Fuel surges in a vehicle's 66 litre tank each time it brakes. We want two equal cross plates to calm it.

Inside, the tank is 394 wide and 574 long, and the lid is 293 above the floor. The lower side corners have a 5 mm radius. The plates stand 229 and 464 behind the front wall and are welded to floor and sides before the lid goes on. Walls are 3 mm aluminium 5052.

Both the filler and the fuel pickup are in the short rear bay. The engine must not draw air while braking at 0.4 g. Filling at 45 l/min must not back up, air has to pass along the top, and the last fuel has to drain to the rear. 200 plates a year.

Each plate must hold fuel back for a few seconds, yet let it through over minutes. So it nearly fills the section and has only small openings.

All four corners are cut off by 30 mm. The lower cuts drain the bays and clear the tank's rounded corners; the upper ones pass air. With 105 mm of fuel behind them, the two lower cuts let about 44 l/min through. From that height on, an 80 mm hole in the middle takes over the filling. When the vehicle brakes, the rear plate keeps a pool around the pickup.

The surge is weak: 22 kg of fuel in the middle bay at 0.4 g pushes with about 90 N. I choose 3 mm aluminium 5052 because it matches the walls for TIG welding. The plate is laser cut, 394 wide and 291 high, so the lid closes over it with 2 mm to spare.

The part in FreeCAD (millimetres):

```python
"""Tank baffle, drawn flat: x runs across the tank from its middle, y up with the tank's floor at y = -422, z through the sheet.
Fuel and air pass its cut corners slowly; the rear baffle keeps a pool round the pickup while the vehicle brakes."""

import FreeCAD as App
import Part
from FreeCAD import Vector

TANK_X = 200
TANK_LOW = -425
TANK_TOP = -129
TANK_T = 3
BAFFLE_CORNER = 30


def both(*points):
    """The points, and their mirror images across x = 0 in the opposite order: a symmetric outline."""
    return [*points, *[(-p[0], *p[1:]) for p in reversed(points)]]


x, low, top, c = TANK_X - TANK_T, TANK_LOW + TANK_T, TANK_TOP - 2, BAFFLE_CORNER
corners = both((x - c, low), (x, low + c), (x, top - c), (x - c, top))
outline = Part.makePolygon([Vector(*p, 0) for p in corners + corners[:1]])
sheet = Part.Face(outline).extrude(Vector(0, 0, TANK_T))
hole = Part.makeCylinder(80 / 2, TANK_T, Vector(0, (low + top) / 2, 0))  # for filling

result = sheet.cut(hole)
Part.show(result)
```
